Outer skin of a revolving lamp door in a robot's left flank. Shut, it must continue the body's surface; to shine, it turns 180 degrees about an upright axis. Datum: that axis, at the foot of the opening.

- Opening: 289 mm high, 136 mm wide at the foot, 120 mm from 119 mm upward, corners of 18 mm. Its long edges are bevelled 35 degrees from behind.
- The body's surface lies 65 mm outside the axis at the foot, 40 mm at 68 mm height, 30 mm at 119 mm and 22 mm at the top. In plan it curves about a line 101 mm inside the axis, and is flatter toward the robot's front.
- Two blocks, 34 mm wide, will be bonded to the back at heights of 4 to 22 and 267 to 285 mm. They are shaped to suit it.
- If the door jams, its drive gives 3 N m, about 50 N at an edge.
- Wiped daily with peroxide; 200 a year.

The skin is one smooth, doubly curved sheet with no features of its own, which is what thermoforming does cheaply at this number. It is drawn over a plug of the body's shape, then routed to its outline. ASA forms well and suits an outside face that is wiped daily. The finished wall is 3 mm.

The outline has to turn inside the opening. It leaves 2.5 mm at top and bottom and 3 mm at the sides, growing to 6 mm at the foot. There the surface stands about 65 mm off the axis, so the lower corners sweep the widest arc. The door is thus 114 mm wide above and 124 mm at the foot, with 15.5 mm corners that keep the gap even.

There are no holes: the blocks are bonded, so nothing breaks the outer face.

The part in build123d (millimetres):

```python
"""Left door. Its axis is the line x = z = 0. y points up from the ground, so that the foot of the opening lies at y = 281; z points out of the body."""

import functools
import math
from build123d import *

CORNER, FLANK = 50, 135  # centres of the corner arcs; the flank arcs' centres lie this far behind the body's middle axis
STEP = math.hypot(CORNER + FLANK, CORNER)  # flank radius less corner radius
DRUM = 242
PROFILE, BLENDS = [(DRUM, 60), (DRUM, 243), (188, 349), (165.5, 900)], [40, 400]  # size and height; radii at the two bends
PIVOT = (144, 86)
DOOR_ANGLE = math.degrees(math.atan2(PIVOT[1] - CORNER, PIVOT[0] - CORNER))
DOOR_Z, DOOR_TOP, DOOR_KNEE, DOOR_HALF, DOOR_FOOT_HALF, DOOR_R, DOOR_WALL = 281, 570, 400, 60, 68, 18, 3
DOOR_GAP, DOOR_SIDE_GAP, DOOR_FOOT_GAP = 2.5, 3, 6


def upright(point, angle):
    """A plane that looks out level at an angle from +x, with its y upward."""
    way = Vector(1, 0, 0).rotate(Axis.Z, angle)
    return Plane(point, x_dir=(-way.Y, way.X, 0), z_dir=way)


def rim(size, stretch=0):
    """The body's outline; stretch makes it that much longer toward front and back."""
    r, cy = size + FLANK - STEP, CORNER + stretch
    behind = (cy ** 2 + CORNER ** 2 - (STEP - FLANK) ** 2) / (2 * (STEP - FLANK - CORNER))
    centre = Vector(CORNER, cy)
    a, b = centre + Vector(CORNER + behind, cy).normalized() * r, centre + Vector(CORNER, CORNER + FLANK).normalized() * r
    middle = centre + Vector(1, 1).normalized() * r
    with BuildLine() as line:
        for s in (1, -1):
            ThreePointArc((s * a.X, -a.Y), (s * size, 0), (s * a.X, a.Y))
            ThreePointArc((-b.X, s * b.Y), (0, s * (size + stretch)), (b.X, s * b.Y))
            for t in (1, -1):
                ThreePointArc(*[(s * p.X, t * p.Y) for p in (a, middle, b)])
    return Wire(line.edges())


def plan(size, stretch=0):
    face = Face(rim(size, stretch))
    return face if face.normal_at().Z > 0 else -face


WORLD = Location()
DOORS = [upright((s * PIVOT[0], PIVOT[1], 0), 90 - s * (90 - DOOR_ANGLE)) for s in (-1, 1)]  # right, left


def prism(sketch, z0, z1, place=WORLD):
    """A sketch drawn out between two heights of a place."""
    place = place.location if isinstance(place, Plane) else place
    return Part([place * Pos(0, 0, z0) * Solid.extrude(face, (0, 0, z1 - z0)) for face in sketch.faces()])


def beside(points, by):
    """A polyline moved to its left."""
    normals = [(Vector(b) - Vector(a)).normalized().rotate(Axis.Z, 90) for a, b in zip(points, points[1:])]
    mitres = [(m + k) / (1 + m.dot(k)) for m, k in zip(normals[:1] + normals, normals + normals[-1:])]
    return [tuple(Vector(p) + m * by)[:2] for p, m in zip(points, mitres)]


def blended(points, radii, by=0):
    """A polyline with rounded corners, moved to its left."""
    turns = [(Vector(b) - Vector(a)).cross(Vector(c) - Vector(b)).Z for a, b, c in zip(points, points[1:], points[2:])]
    with BuildLine() as line:
        FilletPolyline(*beside(points, by), radius=[r - math.copysign(1, t) * by for r, t in zip(radii, turns)])
    return line.wire()


@functools.cache
def hull(inset=0):
    """The solid inside the skin, or inside a face so far under it: the profile turned about each arc's centre."""
    profile, half, faces = blended(PROFILE, BLENDS, inset), math.degrees(math.asin(CORNER / STEP)), []
    for quarter in (0, 90, 180, 270):
        for centre, more, start, sweep_by in (((-FLANK, 0), FLANK, -half, 2 * half), ((CORNER, CORNER), FLANK - STEP, half, 90 - 2 * half)):
            place = Rot(0, 0, quarter) * Pos(centre) * Rot(0, 0, start)
            faces += [Face.revolve(place * Pos(more, 0, 0) * Rot(90, 0, 0) * edge, sweep_by, Axis(place.position, (0, 0, 1))) for edge in profile.edges()]
    solid = Solid(Shell(faces + [Pos(0, 0, end.Y) * plan(end.X) for end in (profile @ 0, profile @ 1)]))
    return solid.fix() if solid.volume > 0 else Solid(solid.wrapped.Reversed())


def skin(outer, inner, region):
    """What lies of a region between two depths under the skin."""
    return Part(((hull(outer) & region) - hull(inner)).solids())


def door_outline(gap=0, side=0, foot=0):
    half = [(DOOR_FOOT_HALF - foot, DOOR_Z + gap), (DOOR_HALF - side, DOOR_KNEE), (DOOR_HALF - side, DOOR_TOP - gap)]
    with BuildSketch() as sketch:
        Polygon(*half, *[(-x, z) for x, z in half[::-1]], align=None)
        fillet([v for v in sketch.vertices() if abs(v.Y - DOOR_KNEE) > 1], DOOR_R - gap)
        fillet([v for v in sketch.vertices() if abs(v.Y - DOOR_KNEE) < 1], 400)
    return sketch.sketch


side = 1

local = DOORS[side].location
with BuildPart() as door:
    add(local.inverse() * skin(0, DOOR_WALL, prism(door_outline(DOOR_GAP, DOOR_SIDE_GAP, DOOR_FOOT_GAP), -10, 90, local)))

result = door.part
```
